- Keeps the lift-out tank of a spraying drone from sliding back into the battery. One stands on each side; 200 a year.
- Datum: x outward from the drone's centreline, y rearward from its centre, z from the stop's mid-height.
- Beam: inner face at x = 132. A pocket in it runs from y = 76.5 to 171 and z = −18 to +15.5, and ends at a 2 mm web at x = 158. From x = 140, and above z = 0, lands narrow it to y = 98.5 to 118. The web has two 3.2 mm holes at y = 108.25, z = ±6.
- Tank: rear face at y = 73, reaching inward past x = 100, from z = −8 upward.
- Battery: front face at y = 80, side at x = 115. It slides past vertically.
- Load: 150 N rearward from the full tank, anywhere on the stop's face.
- Outdoors, 0 to 40 °C, pesticide splashes.

Only 7 mm lies between tank and battery, so a finger there can be only 5 mm thick, from y = 74 to 79, with 1 mm free on each side. Suppose that it reaches in to x = 100.

If all 150 N press on its tip, 21 mm from the thicker part, the bending stress is 150 × 21 / (26 × 5² / 6) = 29 MPa. Solid PA12 bears that. But with a modulus of 1700 MPa the tip bends back by 150 × 21³ / (3 × 1700 × 26 × 5³ / 12) = 1.0 mm, all the room there is to the battery, and body and tongue give further. Such a finger presses on the battery under full load. So the stop has none: it ends at x = 121, and the tank meets the body's 11 mm wide end, which stands beside the battery. Even at that end's inner edge, 37 mm from the web, 150 N stresses the tongue by only about 150 × 37 / (26 × 18.9² / 6) = 4 MPa. The body runs back beside the battery, 11 mm thick and tapering to 7, and stays at least 6 mm clear of the battery's side.

A tongue 18.9 mm wide fits between the beam's lands with 0.3 mm play at each side, and reaches the web. Two tapping screws through the web pull it tight, in 2.4 mm pilots 8.2 mm deep. The screwed joint takes the push first; if it slips by 0.3 mm, the lands back it up.

Powder printing makes body and tongue in one piece without a tool. The shape is symmetrical about mid-height, so turned over it fits the other side.

The model, in build123d:

```python
"""Rear stop."""

from functools import cache
from build123d import *

PILOT = 2.4
BEAM_X = 146
BEAM_W = 28
BEAM_WEB = 2
BEAM_CORNER = 4.2
BEAM_IN = BEAM_X - BEAM_W / 2
BEAM_OUT = BEAM_X + BEAM_W / 2
TANK_STOPS = {-1: [(BEAM_IN, 128), (96, 128), (96, 112), (BEAM_IN, 96)], 1: [(BEAM_IN, 122), (125, 122), (121, 74), (BEAM_IN, 74)]}
TONGUE_Y, TONGUE_H, TONGUE_SCREWS, STOP_WALL = (98.5, 118), 26, (-6, 6), 3.5  # the room in the beam that holds a stop, and the wall of a hollow one
RAIL_PILOT = 8.2
FIT = 0.3
HIGH = (Align.CENTER, Align.CENTER, Align.MAX)
ALONG_X = Rot(0, 90, 0)


def polygon(points, plane=Plane.XY, radius=0):
    with BuildSketch(plane) as sketch:
        with BuildLine():
            Polyline(*points, close=True)
        make_face()
        if radius:
            fillet(sketch.vertices(), radius)
    face = sketch.sketch.face()
    return face if face.normal_at().dot(plane.z_dir) > 0 else -face


def oblong(us, vs, plane=Plane.XY, radius=0):
    return polygon([(us[0], vs[0]), (us[1], vs[0]), (us[1], vs[1]), (us[0], vs[1])], plane, radius)


def about(size):
    return -size / 2, size / 2


BEAM_SIDE = Plane.YZ.offset(BEAM_IN)


def tank_stop(end):
    """Its body locates the tank; its tongue is screwed into the beam's pocket. End 1 is this rear stop; -1 would be a hollow front one."""
    with BuildPart() as stop:
        body = polygon([(x, end * y) for x, y in TANK_STOPS[end]])
        extrude(body, TONGUE_H / 2, both=True)
        if end < 0:
            extrude(offset(body, -STOP_WALL, mode=Mode.PRIVATE), TONGUE_H / 2, both=True, mode=Mode.SUBTRACT)
        extrude(oblong((end * (TONGUE_Y[0] + FIT), end * (TONGUE_Y[1] - FIT)), about(TONGUE_H), BEAM_SIDE, BEAM_CORNER), BEAM_W - BEAM_WEB)
        with Locations(*[Pos(BEAM_OUT - BEAM_WEB, end * sum(TONGUE_Y) / 2, z) * ALONG_X for z in TONGUE_SCREWS]):
            Cylinder(PILOT / 2, RAIL_PILOT, align=HIGH, mode=Mode.SUBTRACT)
    return stop.part


@cache
def make_rear_stop():
    return tank_stop(1)


result = make_rear_stop()
```
